Inside a thruster duct (bore 66, rim 80), this base carries a flooded motor; heights run along the axis from the duct's nose end. The stator, 22 across with a 9.06 bore, stands from 16 to 32 with only 0.3 mm of air to its magnets, two flanged sleeves of 5.5 outside guide a 4 mm shaft with their flanges on faces at 0 and 35, and a 32 mm propeller hub turns from 13 up; the duct offers four seats, 8.3 wide and 5 deep, with 2.2 mm screws on a 75 circle, and a nose cone hangs on two 2.2 mm screws 11 from the axis. A 6.8 mm cable comes in midway between two seats at height 5, its three cores to be sealed on their way to the winding, under 40 N of thrust either way and 0.35 N m; 160 a year.

Everything turns on the 0.3 mm air gap. I print the base in PETG with its bearing tube upright, then machine the stator's seat and ream the sleeves' bore in one set-up, so that they are true to each other.

The tube is 9 across with a 5.53 bore, which leaves room for epoxy. A 10.6 shoulder at 16 carries the stator. The hub is 32 across and 12 high, 1 mm under the turning propeller.

Four arms, only 3.5 thick, leave the water its way. They taper from 11.2 high at the hub to 5 at the seats. The stress is highest about 26 from the axis, where they are 7.3 high: 10 N × 11.5 mm ÷ 31 mm³ = 3.7 MPa from thrust, and about 1.8 more from torque.

The cable's end lies in a trough 10 wide, with 1.6 mm of epoxy all round its jacket. A well beside the tube leads the cores up apart, so epoxy closes round each one.

CAD program (CadQuery, mm):

```python
"""Motor base. Hub, four arms, the lead's trough and the bearing tube, where they lie in the duct.

z = 0 is the middle of the duct's length, at height 20 from its nose end; z points away from the nose.
"""

import cadquery as cq

SIDES = (-1, 1)  # either side of the axis, for the nose cone's screws
CLEAR = {2: 2.4, 2.2: 2.5, 2.5: 2.9, 3: 3.4, 4: 4.5, 5: 5.5, 6: 6.6}  # clearance holes
TAPPING_D, TAPPING_PILOT = 2.2, 1.8  # thread-forming screws in the printed pieces
LEAD_D = 6.8
DUCT_D = 80
DUCT_BORE = 66
DUCT_MOUTH = 70
DUCT_L = 40
GUARD_SCREW_R = 37.5
HUB_D = 32
BASE_T = 12
ARM_W = 3.5
PAD_W = 8
PAD_T = 5
POST_D, POST_TOP, STATOR_SEAT_D = 9, 15, 10.6  # the bearing tube
SLEEVE_D = 5.5
SLEEVE_SEAT = SLEEVE_D + 0.03  # reamed, with room for epoxy
STACK_L = 16
STACK_Z = 4
NOSE_SCREW_R = 11
POT_COVER = 1.6
POT_WALL = 1.6
POT_END = 25
POT_W = LEAD_D + 2 * POT_COVER
WELL_R = 8.5
WELL_L = 15
WELL_W = 6


def lead_way():
    """The trough for the lead's end and the well up to the winding, as a solid."""
    channel = cq.Workplane("XY", origin=(-POT_END, 0, -DUCT_L / 2)).box(
        POT_END - WELL_R, POT_W, POT_W, centered=(False, True, False)
    )
    well = (
        cq.Workplane("XY", origin=(-WELL_R, 0, -DUCT_L / 2))
        .slot2D(WELL_L, WELL_W, 90)
        .extrude(BASE_T)
    )
    return channel.union(well)


low = -DUCT_L / 2
pad = (
    cq.Workplane("XY", origin=(0, 0, low))
    .circle(DUCT_D / 2)
    .circle(DUCT_BORE / 2 + 1)
    .extrude(PAD_T)
    .intersect(
        cq.Workplane("XY", origin=(0, 0, low)).box(DUCT_D, PAD_W, PAD_T, centered=(False, True, False))
    )
)
arm = (
    cq.Workplane("XZ")
    .polyline([
        (HUB_D / 2 - 2, low),
        (DUCT_MOUTH / 2, low),
        (DUCT_MOUTH / 2, low + PAD_T),
        (DUCT_BORE / 2 - 1, low + PAD_T),
        (HUB_D / 2 - 2, low + BASE_T),
    ])
    .close()
    .extrude(ARM_W / 2, both=True)
    .union(pad)
)
trough = (
    cq.Workplane("XY", origin=(-POT_END, 0, low))
    .box(POT_END, POT_W + 2 * POT_WALL, BASE_T, centered=(False, True, False))
    .edges("|X and >Z")
    .fillet(POT_WALL)
)

base = (
    cq.Workplane("XZ")
    .polyline([
        (0, low),
        (HUB_D / 2, low),
        (HUB_D / 2, low + BASE_T),
        (STATOR_SEAT_D / 2, low + BASE_T),
        (STATOR_SEAT_D / 2, STACK_Z - STACK_L / 2),
        (POST_D / 2, STACK_Z - STACK_L / 2),
        (POST_D / 2, POST_TOP - 0.3),
        (POST_D / 2 - 0.3, POST_TOP),
        (0, POST_TOP),
    ])
    .close()
    .revolve(360, (0, 0, 0), (0, 1, 0))
)
for angle in (45, 135, 225, 315):
    base = base.union(arm.rotate((0, 0, 0), (0, 0, 1), angle))

result = (
    base.union(trough)
    .copyWorkplane(cq.Workplane("XY", origin=(0, 0, POST_TOP)))
    .pushPoints([(0, 0)])
    .hole(SLEEVE_SEAT)
    .polarArray(GUARD_SCREW_R, 45, 360, 4)
    .hole(CLEAR[TAPPING_D])
    .pushPoints([(0, side * NOSE_SCREW_R) for side in SIDES])
    .hole(TAPPING_PILOT)
    .cut(lead_way())
)
```
